- A drone's landing leg bolts up under its arm. This piece sits on top, spreads the pull of the leg's two inner bolts, and guards the motor wires that run along the arm.
- Datum: the arm's top face, above the leg's axis; x runs outward.
- Arm: aluminium 6061-T6, 26 mm wide, 8 mm thick.
- Bolts: two M3 at x = −11.5, y = ±8.
- Wires: three, 2.8 mm thick, side by side along the middle. They are already plugged in when this piece goes on.
- Free length: x = −29 to +17, between other screw heads.
- Load: a hard landing pulls the two bolts with about 500 N together. They must stay tight for years of hire.
- Air at 0 to 40 °C, dusty.
- Yearly need: 8,000.

Plastic under a tight bolt creeps, and the bolts must stay tight. So each bolt gets a headed brass limiter, 5 mm long under its head, which stands on the arm and takes the preload. The plastic seat under that head is 4.8 ± 0.1 mm high, which leaves the moulding 0.1 to 0.3 mm free between head and arm. With a seat of 5 mm, a moulding 0.1 mm over size would hold the brass off the arm, and 1,000 N of preload stretches the M3 by only 0.02 mm, so creep could slacken it.

The pull isn't spread: each limiter's foot bears on about 7.5 mm² of the arm. With 1,000 N of preload and 250 N from the landing that is about 170 MPa. The arm yields at about 275 MPa, so it holds. The moulding holds the limiters in place, straddles the arm and covers the wires.

It is an arch in PA6-GF30, 23 mm long and 7.5 mm above the arm. Two cheeks reach down the arm's full 8 mm with 0.2 mm of play each side at the top, so the piece can't turn. A channel 8.8 mm wide and 3.6 mm high takes the three wires, 8.4 mm together. It is open below, so the clamp drops over wires that are already connected.

The mould simply opens and shuts. Arch, channel, a pocket and four small blind holes all come from the core below, which thins the thick spots. About 4 mm stays solid beside the bolts and above the channel between them, against 2.2 mm over the pocket. Sinks there do no harm, as the brass carries the load. The arch and channel flare by 4°, the pocket, blind holes and outside by 1°.

CAD program (CadQuery, mm):

```python
"""Leg clamp. Sits astride the arm, holds the limiters of the leg's two inner bolts, and is laid over the three phase wires."""

import math
import cadquery as cq

LIMITER_L = 5
LIMITER_HEAD = (7.5, 1)
LIMITER_HOLE = 4.9
DRAFT = 1
SHUT_DRAFT = 4
ROOT_R = 1
LEAD_IN = 0.4
ARM_T = 8
ARM_W = 26
LEG_BOLT_XS = (-11.5, 20.5)
LEG_BOLT_Y = 8
CLAMP_X, CLAMP_H, CLAMP_SEAT, CLAMP_CHEEK, CLAMP_PLAY, WIRE_WAY = (-17, 6), 7.5, LIMITER_L - 0.2, 2, 0.4, (8.8, 3.6)  # seat within 0.1, so that the limiter always stands on the arm
CLAMP_EDGE, CLAMP_WALL, CLAMP_POCKET_X, CLAMP_CORES, CLAMP_CORE_D = 1.5, 2.2, (-6, 3.8), (6.2, 11.9), 2.2  # cored from below
SLIP = 0.3


def lean(depth, angle=DRAFT):
    """How far a drafted face falls away over its depth."""
    return depth * math.tan(math.radians(angle))


def half_section(points):
    """The (r, z) outline of a round piece."""
    return cq.Workplane("XZ").polyline(points).close()


LEG_HOLES = [(x, side * LEG_BOLT_Y) for x in LEG_BOLT_XS for side in (-1, 1)]


def clamp_arch():
    """The room for the arm and the three phase wires under a leg clamp, seen along the arm."""
    gap, (way, high) = (ARM_W + CLAMP_PLAY) / 2, WIRE_WAY
    side = [(gap + lean(ARM_T, SHUT_DRAFT), -ARM_T), (gap, 0), (way / 2 + lean(high, SHUT_DRAFT), 0), (way / 2, high)]
    return (
        cq.Workplane("YZ")
        .polyline(side + [(-y, z) for y, z in side[::-1]])
        .close()
        .extrude(ARM_W, both=True)
        .edges("|X and >Z")
        .fillet(ROOT_R)
    )


length, gap = CLAMP_X[1] - CLAMP_X[0], ARM_W + CLAMP_PLAY
clamp = (
    cq.Workplane("XY", origin=(sum(CLAMP_X) / 2, 0, -ARM_T))
    .rect(length + 2 * lean(ARM_T), gap + 2 * (CLAMP_CHEEK + lean(ARM_T)))
    .extrude(ARM_T + CLAMP_H, taper=DRAFT)
    .faces(">Z")
    .edges()
    .fillet(CLAMP_EDGE)
    .cut(clamp_arch())
)

pocket = (
    cq.Workplane("XY", origin=(sum(CLAMP_POCKET_X) / 2, 0, 0))
    .placeSketch(cq.Sketch().rect(CLAMP_POCKET_X[1] - CLAMP_POCKET_X[0], ARM_W - 1).vertices().fillet(2 * ROOT_R))
    .extrude(CLAMP_H - CLAMP_WALL, taper=DRAFT)
    .faces(">Z")
    .edges()
    .fillet(ROOT_R)
)
clamp = clamp.cut(pocket)

cores = (
    cq.Workplane("XY", origin=(LEG_BOLT_XS[0], 0, 0))
    .rect(CLAMP_CORES[0], 2 * CLAMP_CORES[1], forConstruction=True)
    .vertices()
    .circle(CLAMP_CORE_D / 2)
    .extrude(CLAMP_SEAT - 1, taper=DRAFT)
)
clamp = clamp.cut(cores)

hole, recess = LIMITER_HOLE / 2, LIMITER_HEAD[0] / 2 + SLIP
seat = half_section([(0, 0), (hole, 0), (hole, CLAMP_SEAT - LEAD_IN), (hole + LEAD_IN, CLAMP_SEAT), (recess, CLAMP_SEAT), (recess + lean(CLAMP_H - CLAMP_SEAT), CLAMP_H), (0, CLAMP_H)]).revolve(360, (0, 0, 0), (0, 1, 0))
for x, y in LEG_HOLES[:2]:
    clamp = clamp.cut(seat.translate((x, y, 0)))

result = clamp
```
